Four endless loops of 2.381 mm balls run in this part, inside an open ball bushing on a 16 mm shaft.

1. Datum: axis and mid-length. Loaded rows at 116, 44, −28 and −100°, anticlockwise from the top seen from the rear; ball centres 9.19 mm from the axis.
2. Over each row floats a steel plate, 18.5 × 5 mm, underside at 9.7 mm.
3. Surrounding sleeve: bore radius 11.4 mm, with a flat at 10.5 mm over each row. Its 0.9 mm rails line both sides of a 72° opening centred on 180°.
4. The end caps' skirts start at 14.35 mm and have a 10.6 mm inner radius. Seals need 1.4 mm between this part's ends and the caps' floors at 17.2 mm.
5. No ball may fall inward with the shaft out. Returning balls must clear the shaft.
6. Greased, up to 2 m/s, −20 to 80 °C.
7. 50,000 a year; tool side cores only at right angles.

Balls slide along this part unloaded, so it is acetal, injection moulded. The tracks open outward and the sleeve's flats close them; covered tracks could not be cored.

Each loop is a flat oval with its return row 4.2 mm beside the loaded one. There the balls clear the shaft by 0.9 mm. The track's 1.3 mm radius gives a ball 0.11 mm a side. The loop is 53.6 mm long and takes 21 balls with 2.8 mm to spare.

The slot to the shaft is nominally 2.1 mm wide, narrower than a ball. It curves and tapers away in the turns, where the balls rise off the shaft.

The side cores stand up to 29° off the rows, so one wall of each track leans along its core.

Flats at 10.4 mm key the part in the sleeve. Shoulders at 14.25 mm leave 0.1 mm to each cap's skirt, and the ends at 15.8 mm leave the seals their 1.4 mm.

The model, in FreeCAD:

```python
"""Retainer."""

from math import cos, radians, sin, tan
import FreeCAD as App
import Part
from FreeCAD import Vector

shaft_d = 16  # hardened shaft 16 h6
housing_d = 26  # housing bore 26 H7
length = 36
opening = 72  # degrees, for the shaft's support rail
draft = 0.5
play = 0.1  # a side, between mouldings
loop_angles = [116 - 72 * k for k in range(4)]
slide_angles = [145 - 90 * k for k in range(4)]  # the moulds' side slides stand square to each other
ball_d = 2.381  # 3/32 inch
ball_h = (shaft_d + ball_d) / 2
turn_x, turn_r = 10.1, 2.1  # the return row lies 2 x turn_r beside the loaded one
sleeve_bore_r, roof_h = 11.4, 10.5  # at mid-length; a flat roofs each loop from the loaded row to the return row
shoulder_x = 14.1
window_l = 18.8
rail_t = 0.9
retainer_x, retainer_bore_r = 15.8, 8.15
retainer_r, flat_h = sleeve_bore_r - play, roof_h - play
spigot_r, lead_in = 10.3, 0.5
bed_h = 9.5  # under each plate
track_r, track_slope = 1.3, 30
slot_w, slot_h, slot_x, slot_bend = 2.1, 8.4, 10.2, 55  # narrower than a ball, so that none falls into the bore
slot_tip_x, slot_tip_y, slot_tip_w = 12, 3.3, 0.7
overtravel = 0.25  # between a latched cap and the sleeve's shoulder
skirt_x = shoulder_x + overtravel  # the caps' skirts locate the retainer
origin, x_axis, z_axis = Vector(0, 0, 0), Vector(1, 0, 0), Vector(0, 0, 1)


def lean(depth, angle=draft):
    return depth * tan(radians(angle))


def make_opening(margin=0):
    """The wedge under the axis that clears the support rail, wider by margin on both sides."""
    apex = margin / sin(radians(opening / 2))
    half_w = lean(length + apex, opening / 2)
    points = [(0, apex), (-half_w, -length), (half_w, -length), (0, apex)]
    wedge = Part.Face(Part.makePolygon([Vector(-length, y, z) for y, z in points]))
    return wedge.extrude(Vector(2 * length, 0, 0))


def bend_points(start, r):
    """The middle and the end of a slot wall's bend around the turn."""
    angles = (radians(slot_bend / 2), radians(slot_bend))
    return [Vector(start + r * sin(a), turn_r - r * cos(a), 0) for a in angles]


def tangent_arc(edge, end):
    """An arc that carries on smoothly from the end of an edge to a point."""
    start = edge.valueAt(edge.LastParameter)
    tangent = edge.tangentAt(edge.LastParameter)
    chord = end - start
    direction = chord * (1 / chord.Length)
    middle = start + (tangent + direction) * (chord.Length / 2 / (1 + tangent.dot(direction)))
    return Part.Arc(start, middle, end).toShape()


def make_oval(width):
    """A face with round ends about the centres of the turns."""
    r = width / 2
    a, b = Vector(-turn_x, -r, 0), Vector(turn_x, -r, 0)
    c, d = Vector(turn_x, r, 0), Vector(-turn_x, r, 0)
    return Part.Face(Part.Wire([
        Part.LineSegment(a, b).toShape(),
        Part.Arc(b, Vector(turn_x + r, 0, 0), c).toShape(),
        Part.LineSegment(c, d).toShape(),
        Part.Arc(d, Vector(-turn_x - r, 0, 0), a).toShape(),
    ]))


def make_track(skew):
    """The room of one ball loop: an oval channel, and the slot through which the loaded balls reach the shaft."""
    pull = Vector(0, -sin(radians(skew)), cos(radians(skew)))
    wall_h, tip_y = ball_h - lean(track_r, track_slope / 2), slot_tip_y - lean(slot_h + track_r - ball_h, skew)
    floor_y = track_r * cos(radians(track_slope))
    floor_h = ball_h - track_r * sin(radians(track_slope))
    rim = track_r + lean(roof_h - wall_h, 2 * draft)

    # One row and one turn, then the other two half a turn around the loop's centre
    floor = Part.Arc(
        Vector(turn_x, -floor_y, floor_h),
        Vector(turn_x, 0, ball_h - track_r),
        Vector(turn_x, floor_y, floor_h),
    ).toShape()
    walls = Part.makePolygon([
        Vector(turn_x, floor_y, floor_h),
        Vector(turn_x, track_r, wall_h),
        Vector(turn_x, rim, roof_h),
        Vector(turn_x, -rim, roof_h),
        Vector(turn_x, -track_r, wall_h),
        Vector(turn_x, -floor_y, floor_h),
    ])
    section = Part.Face(Part.Wire([floor] + walls.Edges))
    row = section.extrude(Vector(-2 * turn_x, 0, 0))
    turn = section.revolve(Vector(turn_x, turn_r, 0), z_axis, 180)
    half = row.fuse(turn)
    track = half.fuse(half.rotated(Vector(0, turn_r, 0), z_axis, 180))

    # The slot follows the turn and tapers away as the balls rise off the shaft, wide enough to leave its lips blunt
    outer_tip = Vector(slot_tip_x + slot_tip_w / 2, tip_y, 0)
    inner_tip = Vector(slot_tip_x - slot_tip_w / 2, tip_y, 0)
    outer_start = Vector(slot_x, -slot_w / 2, 0)
    inner_start = Vector(turn_x, slot_w / 2, 0)
    straight = Part.makePolygon([inner_start, Vector(0, slot_w / 2, 0), Vector(0, -slot_w / 2, 0), outer_start])
    outer_bend = Part.Arc(outer_start, *bend_points(slot_x, turn_r + slot_w / 2)).toShape()
    outer_taper = tangent_arc(outer_bend, outer_tip)
    tip = tangent_arc(outer_taper, inner_tip)
    inner_bend = Part.Arc(inner_start, *bend_points(turn_x, turn_r - slot_w / 2)).toShape()
    inner_taper = tangent_arc(inner_bend, inner_tip)
    outline = Part.Wire(straight.Edges + [outer_bend, outer_taper, tip, inner_taper, inner_bend])
    slot = Part.Face(outline).translated(Vector(0, 0, slot_h) + pull * ball_d).extrude(pull * (-2 * ball_d))
    track = track.fuse(slot).fuse(slot.mirror(origin, x_axis))

    # One wall of each row leans along the slide
    outer_w = 2 * (turn_r + track_r) - play / 2
    inner_w = 2 * (turn_r - track_r) + play / 2
    outer = make_oval(outer_w).extrude(pull * ball_d)
    inner = make_oval(inner_w).extrude(pull * ball_d)
    track = track.fuse(outer.cut(inner).translated(Vector(0, turn_r, wall_h)))

    # Bed for the plate, which also cores out the wall beside it
    bed = Part.makeBox(window_l, housing_d, ball_d, Vector(-window_l / 2, 2 * turn_r - housing_d, bed_h))
    return track.fuse(bed)


stop_x = skirt_x - play
profile = [
    (0, retainer_bore_r), (retainer_x, retainer_bore_r + lean(retainer_x)), (retainer_x, spigot_r), (stop_x, spigot_r),
    (stop_x, retainer_r - lead_in), (stop_x - lead_in, retainer_r),
]
profile += [(-x, r) for x, r in reversed(profile)]  # ends where it starts

# Revolved from below, so that the seams fall in the opening
retainer = Part.Face(Part.makePolygon([Vector(x, 0, -r) for x, r in profile])).revolve(origin, x_axis, 360)
retainer = retainer.cut(make_opening(rail_t + play))

# A flat under each roof, with its ball track
flat = Part.makeBox(length, housing_d, housing_d / 2 - flat_h, Vector(-length / 2, -housing_d / 2, flat_h))
for angle in loop_angles:
    retainer = retainer.cut(flat.rotated(origin, x_axis, angle))
for angle, slide in zip(loop_angles, slide_angles):
    retainer = retainer.cut(make_track(slide - angle).rotated(origin, x_axis, angle))

result = retainer.removeSplitter()
Part.show(result)
```
